The magnets of an outer-rotor motor sit in an iron ring, and this part joins that ring to the shaft. Heights run forwards from the shaft's seat face, in mm; the part comes on from behind.

- Shaft: 16.98 across behind the face; six M3 threads on a 25 circle in the face.
- Iron ring: 90 outside, from −1.4 to 27. It carries all the magnets' flux.
- Stator: air gap to the magnets only 0.5. Its coils start at height 1.9, between radii 30.1 and 37.3.
- Housing: bore 96 round the rotor.
- Angle sensor's mount: 21.6 across, flat against the rear at −5.4.
- Cooling air should reach the coils from behind.
- 3.4 N m peak, 2,400 rpm.
- 200 a year.

With the flux in the iron ring, the cup needs no magnetic steel and can be light: 6061-T6, turned from a slug. The 0.5 mm air gap asks for a true run, so the iron's seat and the shaft bore are turned in one chucking.

The wall round the iron is 1.9 mm thick and leaves 1.1 mm to the housing. The floor is 4 mm thick and stays 3.3 mm behind the coils. In the middle a hub, 33 mm across and 5.4 mm thick, meets the shaft's face. Its screws are countersunk, so the sensor's mount lies flat over the edges of their heads. At peak each carries 3.4 / (6 × 0.0125) = 45 N.

Between hub and rim the floor is opened into six windows for the air, with 8 mm spokes left standing in line with the screws.

The model, in CadQuery:

```python
"""Rotor cup: z = 0 on its rear face, 5.4 behind the shaft's seat face; z runs forwards."""

from math import hypot
import cadquery as cq

BOND = 0.04  # on the diameter, for retaining compound
LEAD_IN = 0.3
M3 = 3
CLEAR = {M3: 3.4}
STEM_D = 17
IRON_D = 90
CUP_D, CUP_H, CUP_FLOOR, CUP_CHAMFER = 93.8, 32.4, 4, 1
CUP_HUB_D, CUP_HUB_H = 33, 5.4
SPOKES, SPOKE_W, WINDOW_IN_D, WINDOW_OUT_D, WINDOW_R, WINDOW_CHAMFER = 6, 8, 35, 78, 3.5, 0.8
ROTOR_PCD = 25
CSK_D = 6.72  # ISO 10642 M3


def turned(points):
    """Revolves (diameter, z) or (diameter, z, chamfer) corners about an upright axis."""
    section = [(d / 2, z) for d, z in chamfered(points)]
    return cq.Workplane("XZ").polyline(section).close().revolve(360, (0, 0, 0), (0, 1, 0))


def chamfered(points):
    """The same corners, each chamfer written out as two."""
    out = []
    for k, (d, z, *size) in enumerate(points):
        if not size:
            out.append((d, z))
            continue
        for other in (points[k - 1], points[(k + 1) % len(points)]):
            step = size[0] / hypot((other[0] - d) / 2, other[1] - z)
            out.append((d + (other[0] - d) * step, z + (other[1] - z) * step))
    return out


def cup_windows():
    return (
        cq.Sketch()
        .circle(WINDOW_OUT_D / 2)
        .circle(WINDOW_IN_D / 2, mode="s")
        .parray(WINDOW_OUT_D / 3, 0, 360, SPOKES)
        .rect(WINDOW_OUT_D / 2, SPOKE_W, mode="s")
        .reset()
        .vertices()
        .fillet(WINDOW_R)
    )


cup = turned([(STEM_D, 0), (CUP_D, 0, CUP_CHAMFER), (CUP_D, CUP_H, LEAD_IN), (IRON_D + BOND, CUP_H, LEAD_IN), (IRON_D + BOND, CUP_FLOOR), (CUP_HUB_D, CUP_FLOOR),
              (CUP_HUB_D, CUP_HUB_H, LEAD_IN), (STEM_D, CUP_HUB_H, 0.5)])
cup = cup.cut(cq.Workplane("XY").placeSketch(cup_windows()).extrude(CUP_FLOOR))
rims = cup.faces("<Z").wires().filter(lambda w: len(w.Edges()) > 1)
cup = rims.edges().chamfer(WINDOW_CHAMFER)
cup = (
    cup.faces("<Z")
    .workplane(origin=(0, 0, 0))
    .polarArray(ROTOR_PCD / 2, 0, 360, SPOKES)
    .cskHole(CLEAR[M3], CSK_D, 90)
)

result = cup
```
